Behind a robot gripper, a cable hose slides through a ring on a small arm. This part carries the arm.

Datum: midway between two posts on the gripper's back; x positive toward the wrist's axis, z up.
- Posts: 14 mm across, with flat ends in one plane, at x 0, z ±14. Each has an M6 screw along its axis.
- Arm: 25 mm wide, upright, flat against the part's rear face and centred on x −53. M4 threads at x −61 and −45, z −82.
- Robot plate: it begins at x 20 and passes the part when the gripper is put on or taken off. It must go by freely.
- Load: the hose with its cables, about 1 kg, at 2 g.
- Setting: paint dust and wiping down.

One per gripper, 20 a year.

The posts' ends and the arm's seat are parallel and can lie on the two faces of one sheet, so the bracket is a flat plate with no bends: 4 mm of 5052, laser-cut and anodised. The load is only about 20 N.

The plate covers both posts and runs sideways and down to the arm's screws. Its inner edge stops at x 18, which leaves 2 mm to the robot plate as the gripper goes on. The lower leg is 29 mm wide, 2 mm more than the arm on each side.

The outline is cut away below the posts and at the top outer corner, where nothing is fastened. All its corners are rounded by 2 mm. Left sharp from the laser, the edges of both faces could cut a hand that wipes the bracket down, so they are bevelled by 0.3 mm, holes included. The plate is deburred and bevelled before it is anodised, so that the coating covers the bevels too.

Holes of 6.6 mm take the post screws and holes of 4.5 mm those of the arm. Two screws at each joint keep post side and arm side from turning when the hose pulls.

The model, in build123d:

```python
"""Conduit bracket.

The origin is on the wrist's axis, so the brief's datum lies at x -152; y here is the brief's z.
The arm's face is at z 0, and the posts' face at z 4.
"""

from typing import NamedTuple
from build123d import *

FRONT = (0, -1, 0)
PITCH = {3: 0.5, 4: 0.7, 5: 0.8, 6: 1, 8: 1.25, 10: 1.5}  # ISO 261 coarse
CLEARANCE = {3: 3.4, 4: 4.5, 5: 5.5, 6: 6.6, 8: 9, 10: 11}
PROFILE_Y1 = 110
SHELL_SCREW_X = 152
BAR_T = 20
PLATE_L = 264
PLATE_GAP = 2
BRACKET_T = 4
BRACKET_X = -205
BRACKET_W = 29
BRACKET_Z = -91
BRACKET_STEP = (-141, -62)
BRACKET_END = -PLATE_L / 2 - PLATE_GAP
BRACKET_BEVEL = 0.3  # hands wipe the plate down; cut before it is anodised
POST_Z = 14


class Holes(NamedTuple):
    """Like holes. kind: drilled, reamed or tapped; into: the way the drill goes; head: a counterbore (d, depth) or a countersink (d,);
    pilot: the depth of a tap drill that runs on as a passage."""

    kind: str
    d: float
    depth: float
    into: tuple
    at: list
    through: bool = True
    head: tuple = ()
    fine: float = 0
    pilot: float = 0

    @property
    def pitch(self):
        return self.fine or PITCH[self.d]

    @property
    def drill(self):
        if self.kind == "tapped":
            return round(self.d - self.pitch + 0.001, 1)
        return round(self.d - 0.2, 1) if self.kind == "reamed" else self.d

    @property
    def drill_depth(self):
        if self.through or self.kind == "drilled":
            return self.depth
        return self.pilot or self.depth + (3 * self.pitch if self.kind == "tapped" else 0.5)


def grid(xs, ys, zs):
    return [(x, y, z) for x in xs for y in ys for z in zs]


def both(*sizes):
    return [way * size for size in sizes for way in (-1, 1)]


POST_TAPS = Holes("tapped", 6, BAR_T, FRONT, grid([0], [PROFILE_Y1 + BAR_T], both(POST_Z)))
POSTS = [(-SHELL_SCREW_X, z) for _, _, z in POST_TAPS.at]
HOLDER_HOLES = [(BRACKET_X + x, BRACKET_Z + 9) for x in both(8)]

left, right, end, top = BRACKET_X - BRACKET_W / 2, BRACKET_X + BRACKET_W / 2, BRACKET_END, POST_Z + 10
step_x, step_z = BRACKET_STEP
with BuildPart() as part:
    with BuildSketch() as outline:
        Polygon((left, BRACKET_Z), (right, BRACKET_Z), (right, step_z), (step_x, step_z), (end, step_z + end - step_x), (end, top), (left + 30, top), (left, top - 30), align=None)
        fillet(outline.vertices(), 2)
        with Locations(POSTS):
            Circle(CLEARANCE[6] / 2, mode=Mode.SUBTRACT)
        with Locations(HOLDER_HOLES):
            Circle(CLEARANCE[4] / 2, mode=Mode.SUBTRACT)
    extrude(amount=BRACKET_T)
    chamfer(part.faces().filter_by(Axis.Z).edges(), BRACKET_BEVEL)

result = part.part
```
